This is the middle body of a 60 mm square servo motor; it holds the stator against 1.91 Nm and leads off its heat at up to 80 °C. From its front end, the steel stator (55.09 mm across, 22 long) starts at 9.5 mm, a flange with a 53.97 mm spigot closes the front and a shield with a 54.97 mm spigot the rear, 45 mm back, each with an O-ring and four M3 screws reaching 6 mm in at (17, 27) from the axis, seen from the rear with the top up, repeated by quarter turns, while four M2.5 tips at (27, 17) stand 0.5 mm past the rear joint. On top come two M3 cap screws at 28.5 mm, 9 mm either side, an M2.5 earth screw at 36.2 mm, 8.4 mm to the left in the same view, and a 10.7 x 3 mm plug at 39 mm; M5 heads, 8.5 mm wide, pass the corners on a 70 mm circle, and 20,000 are needed yearly.

The section is the same from end to end, so it is extruded in 6063-T6, sawn to 45 mm and bored. Corner reliefs of 10 x 10 mm let the M5 heads past, and the lobes beside them take M3 threads 8 mm deep.

The bore is 54 mm in front and 55 mm behind. The 0.5 mm step at 9.5 mm stops the stator, which is shrunk in with 0.09 mm of interference. The wall round the stator is 2.5 mm at its thinnest; the average hoop strain gives 70,000 × 0.09 / 55 = 115 MPa, below yield, though thin walls and the edges of holes see more.

The top screws sit off the centre line, where the round bore leaves about 4 mm of wall for thread. A 13 x 4.2 mm slot passes the plug. Lead-ins at both mouths spare the O-rings, and small pockets at the rear clear the M2.5 tips.

The model, in FreeCAD:

```python
"""Housing. Its front end lies on z = 0, with z toward the rear and y up.

Stations (_Y) count back from the motor's mounting face, 8 mm ahead of that end.
"""

import math
import FreeCAD as App
import Part
from FreeCAD import Vector

FRAME = 60
AXIS_Z = FRAME / 2
LOBE_R = 3  # the two lobes at each corner, round the screws
RELIEF = 20  # from the axis to the flanks of a corner relief
RELIEF_R = 5
SCREW_FAR, SCREW_NEAR = AXIS_Z - LOBE_R, RELIEF - LOBE_R
M3_CORE = 2.5
LEAD_IN = 0.5
MOUTH_L = 0.8  # lead-in of the housing's bore
FLANGE_T = 8
HOUSING_Y, HOUSING_L = FLANGE_T, 45
FRONT_BORE, STATOR_D = 54, 55
BODY_THREAD, BODY_HOLE = 8, 10  # depths
TIP_ROOM_D, TIP_ROOM = 3, 2  # behind the cover's screws
LEAD_SLOT_L, LEAD_SLOT_W, LEAD_SLOT_Y = 13, 4.2, 46.9
EARTH_X = 8.4
EARTH_Y = 44.2
STACK_Y = 17.5
CAP_Y, CAP_PITCH = 36.5, 18


def tan(degrees):
    return math.tan(math.radians(degrees))


def turned(point, degrees):
    c, s = math.cos(math.radians(degrees)), math.sin(math.radians(degrees))
    return point[0] * c - point[1] * s, point[0] * s + point[1] * c


def around(point, count, first=0):
    return [turned(point, first + k * 360 / count) for k in range(count)]


BODY_SCREWS = around((SCREW_NEAR, SCREW_FAR), 4)
COVER_SCREWS = around((SCREW_FAR, SCREW_NEAR), 4)
CAP_SCREWS = [(-CAP_PITCH / 2, 0), (CAP_PITCH / 2, 0)]


def outline(points):
    """A closed polygon on the XZ plane, the half section (r, z) of a round piece."""
    corners = [Vector(r, 0, z) for r, z in points]
    return Part.Face(Part.makePolygon(corners + corners[:1]))


def revolved(points):
    return outline(points).revolve(Vector(0, 0, 0), Vector(0, 0, 1), 360)


def drilled(d, depth, point=140):
    """Half section of a blind hole that goes down from z = 0."""
    return [(0, 0), (d / 2, 0), (d / 2, -depth), (0, -depth - d / 2 / tan(point / 2))]


def tapped_hole(d, thread, core, depth):
    """A blind tapped hole that goes down from z = 0, as a solid to take away."""
    return revolved([(0, 0), (d / 2, 0), (d / 2, -thread), (core / 2, -thread), *drilled(core, depth)[2:]])


def upright_edges(shape, low, high):
    """The edges along z whose larger distance from the axis, in x or y, is between low and high."""
    return [e for e in shape.Edges
            if e.BoundBox.ZLength > 1 and low < max(abs(e.CenterOfMass.x), abs(e.CenterOfMass.y)) < high]


def body(length):
    """The square with four corner reliefs that housing, shield and cover share."""
    corner = [(AXIS_Z, RELIEF), (RELIEF, RELIEF), (RELIEF, AXIS_Z)]
    points = [Vector(*turned(p, 90 * k), 0) for k in range(4) for p in corner]
    block = Part.Face(Part.makePolygon(points + points[:1])).extrude(Vector(0, 0, length))
    block = block.makeFillet(RELIEF_R, upright_edges(block, 0, RELIEF + 1))
    return block.makeFillet(LOBE_R, upright_edges(block, AXIS_Z - 1, AXIS_Z + 1))


def slot(length, width, z, depth):
    """A slot along x that goes down from the top face, as a solid to take away."""
    r, half = width / 2, (length - width) / 2
    a, b = Vector(-half, AXIS_Z, z - r), Vector(half, AXIS_Z, z - r)
    c, d = Vector(half, AXIS_Z, z + r), Vector(-half, AXIS_Z, z + r)
    wire = Part.Wire([
        Part.LineSegment(a, b).toShape(),
        Part.Arc(b, Vector(half + r, AXIS_Z, z), c).toShape(),
        Part.LineSegment(c, d).toShape(),
        Part.Arc(d, Vector(-half - r, AXIS_Z, z), a).toShape(),
    ])
    return Part.Face(wire).extrude(Vector(0, -depth, 0))


front, seat, step = FRONT_BORE / 2, STATOR_D / 2, STACK_Y - HOUSING_Y
body_thread = tapped_hole(3, BODY_THREAD, M3_CORE, BODY_HOLE)
housing = body(HOUSING_L)

# bore, stepped for the stator's shoulder
housing = housing.cut(revolved([(0, 0), (front + LEAD_IN, 0), (front, MOUTH_L), (front, step), (seat, step),
                                (seat, HOUSING_L - MOUTH_L), (seat + LEAD_IN, HOUSING_L), (0, HOUSING_L)]))

front_thread = body_thread.rotated(Vector(0, 0, 0), Vector(1, 0, 0), 180)
for x, y in BODY_SCREWS:
    housing = housing.cut(front_thread.translated(Vector(x, y, 0)))
    housing = housing.cut(body_thread.translated(Vector(x, y, HOUSING_L)))
for x, y in COVER_SCREWS:
    housing = housing.cut(Part.makeCylinder(TIP_ROOM_D / 2, TIP_ROOM, Vector(x, y, HOUSING_L - TIP_ROOM)))

# under the cap: lead slot, cap screws and earth screw
top_depth, down = AXIS_Z / 3, Vector(0, -1, 0)
housing = housing.cut(slot(LEAD_SLOT_L, LEAD_SLOT_W, LEAD_SLOT_Y - HOUSING_Y, top_depth))
for x, _ in CAP_SCREWS:
    housing = housing.cut(Part.makeCylinder(3 / 2, top_depth, Vector(x, AXIS_Z, CAP_Y - HOUSING_Y), down))
housing = housing.cut(Part.makeCylinder(2.5 / 2, top_depth, Vector(-EARTH_X, AXIS_Z, EARTH_Y - HOUSING_Y), down))

result = housing
Part.show(result)
```
